Thin covers round a robot's column need ribs that hold them to the square steel tube inside. Measured from the column's centre line, the tube is 100 mm square with its middle 35 mm behind; it may be 0.8 mm oversize and slightly bulged, with corner radii from 6.4 mm. The 1.5 mm covers have outside corners 78 mm out and 68 ahead, 112 out and 90 behind, and 80 out and 135 behind. On each side they're held by M4 screws that enter the rib 107 mm out, 73 behind, and 100 mm out, 104 behind, square to the cover. Ribs carry the covers and an occasional lean. 200 a year.

A closed hole would have to slide along the whole tube, and a tight one would jam on an oversize or bulged wall. I make the rib a fork instead. It slips on from behind and bears on two faces only, the tube's back and one side; the slot is 102 mm wide, so the other side has 2 mm to spare. Its inside corners are R6, sharper than any corner of the tube, so the tube seats on its flats.

The outline is the covers' inner face, cut off square 55 mm ahead and 125 mm behind. I cut it by laser from 8 mm S235, which welds to the tube. The thickness comes from the screws: an M4 thread in the edge leaves 2 mm of steel on each side. Four such threads, 10 mm deep, are tapped square to the facets. About 27 mm of width remains in the fork's narrower arm at its tip.

The model, in CadQuery:

```python
"""Bulkhead."""

import cadquery as cq

PITCH = {2: 0.4, 2.5: 0.45, 3: 0.5, 4: 0.7, 5: 0.8, 6: 1, 8: 1.25, 10: 1.5}


def tapped(place, d, depth):
    """The cutter for a blind tapped hole at a place; it is drilled two pitches deeper."""
    drill = cq.Workplane(place).circle((d - PITCH[d]) / 2).extrude(-(depth + 2 * PITCH[d]))
    return cq.Workplane(place).circle(d / 2).extrude(-depth).union(drill)


def facing(point, way):
    """The place at a point whose z looks along way."""
    return cq.Plane(origin=point, xDir=(0, 0, 1), normal=way)


MAST_Y = 35
MAST = 100
MAST_PLAY, MAST_CORNER = 2, 6  # a bulkhead is a fork that bears on two faces, and takes any EN 10219 tube: 0.8 oversize, bulged, corners from R6.4
COLUMN = [(78, -68), (112, 90), (80, 135)]  # corners of the section, on the +x side
COLUMN_SHEET = 1.5
BULKHEAD = 8


def cover_screw_places(which, z, inset=0.0):
    """On the side facets, next to the seam between the front and the back cover."""
    seam, other = cq.Vector(*COLUMN[1]), cq.Vector(*COLUMN[0 if which == "front" else 2])
    along = (other - seam).normalized()
    out = cq.Vector(abs(along.y), along.x * (1 if which == "front" else -1))
    p = seam + along * 18 - out * inset
    return [facing((side * p.x, p.y, z), (side * out.x, out.y, 0)) for side in (-1, 1)]


mast = (
    cq.Workplane("XY")
    .box(MAST + MAST_PLAY, 2 * MAST, 2 * BULKHEAD)
    .edges("|Z")
    .fillet(MAST_CORNER)
    .translate((MAST_PLAY / 2, MAST_Y + MAST / 2 - MAST, 0))
)

bulkhead = (
    cq.Workplane("XY")
    .polyline(COLUMN + [(-x, y) for x, y in reversed(COLUMN)])
    .close()
    .offset2D(-COLUMN_SHEET, "intersection")
    .extrude(BULKHEAD / 2, both=True)
    .intersect(cq.Workplane("XY").box(300, 180, 2 * BULKHEAD).translate((0, MAST_Y, 0)))
    .cut(mast)
)
for which in ("front", "back"):
    for place in cover_screw_places(which, 0, COLUMN_SHEET):
        bulkhead = bulkhead.cut(tapped(place, 4, 10))

result = bulkhead
```
